A servo measures its output angle with a potentiometer under the output gear. Something has to turn the potentiometer's shaft with the gear, with no lost motion at all.

- Gear: steel, with a pocket open downward, 4 × 8.2 mm, corners R1.2, 1.6 mm deep. Each short end has an extra relief 1.6 mm wide and 0.55 mm deep. Datum: centre of the pocket's mouth, z up.
- Shaft: 3 mm plastic, with two flats 1.8 mm apart from z = -1.55 to 1.45, square to the pocket's short side.
- The shaft may stand a few hundredths off the gear's axis and must not be forced sideways.
- The gear is lowered onto the shaft blind.
- Torque is only the potentiometer's friction. Gear grease is present.
- 50,000 a year.

A rigid slot would either rattle on the flats or push the shaft off its centre. A springy one does neither, so I mould the part in acetal, which flexes repeatedly, slides well and doesn't mind grease.

The outline is 0.04 mm larger than the pocket each way. Only the two ends touch it, so the corners hold the part. Between them the long sides are cut back, leaving two jaws 0.8 mm thick with about 0.3 mm of free space behind each.

The slot between the jaws is 1.72 mm wide for flats of 1.8 mm. Each jaw is bent aside by 0.04 mm and stays in contact in both directions. The slot is 6.2 mm long, so the shaft can settle along it.

Chamfers of 0.2 mm do the blind work: round the top edge for pressing into the gear, and round the slot's lower mouth for finding the shaft. The gate goes at one end, where the pocket's relief takes its remnant.

The model, in CadQuery:

```python
"""Drive insert. Two ends that are pressed into the output gear, and between them two free jaws that spring onto the potentiometer's flats."""

import cadquery as cq

EDGE_R = 0.5
ROOT_R = 0.3
INSERT_L, INSERT_W, INSERT_T, INSERT_R, INSERT_PRESS = 8.2, 4, 1.6, 1.2, 0.04
JAW_L, JAW_T, JAW_GRIP, JAW_CHAMFER = 6.2, 0.8, 0.04, 0.2  # each jaw is bent aside by JAW_GRIP
POT_FLATS = 1.8


def insert_slot(grow=0):
    return (
        cq.Workplane("XY")
        .rect(POT_FLATS - 2 * JAW_GRIP + 2 * grow, JAW_L + 2 * grow)
        .extrude(INSERT_T)
        .edges("|Z")
        .fillet(EDGE_R + grow)
    )


drive_insert = (
    cq.Workplane("XY")
    .rect(INSERT_W + INSERT_PRESS, INSERT_L + INSERT_PRESS)
    .extrude(INSERT_T)
    .edges("|Z")
    .fillet(INSERT_R + INSERT_PRESS / 2)
    .faces(">Z")
    .edges()
    .chamfer(JAW_CHAMFER)
    .cut(insert_slot())
)
slot_rim = drive_insert.faces("<Z").val().innerWires()
drive_insert = drive_insert.newObject(slot_rim).edges().chamfer(JAW_CHAMFER)

sides = (
    cq.Workplane("XY")
    .rarray(POT_FLATS - 2 * JAW_GRIP + 2 * JAW_T + INSERT_W, 1, 2, 1)
    .rect(INSERT_W, JAW_L - EDGE_R)
    .extrude(INSERT_T)
    .edges("|Z")
    .fillet(ROOT_R)
)

result = drive_insert.cut(sides)
```
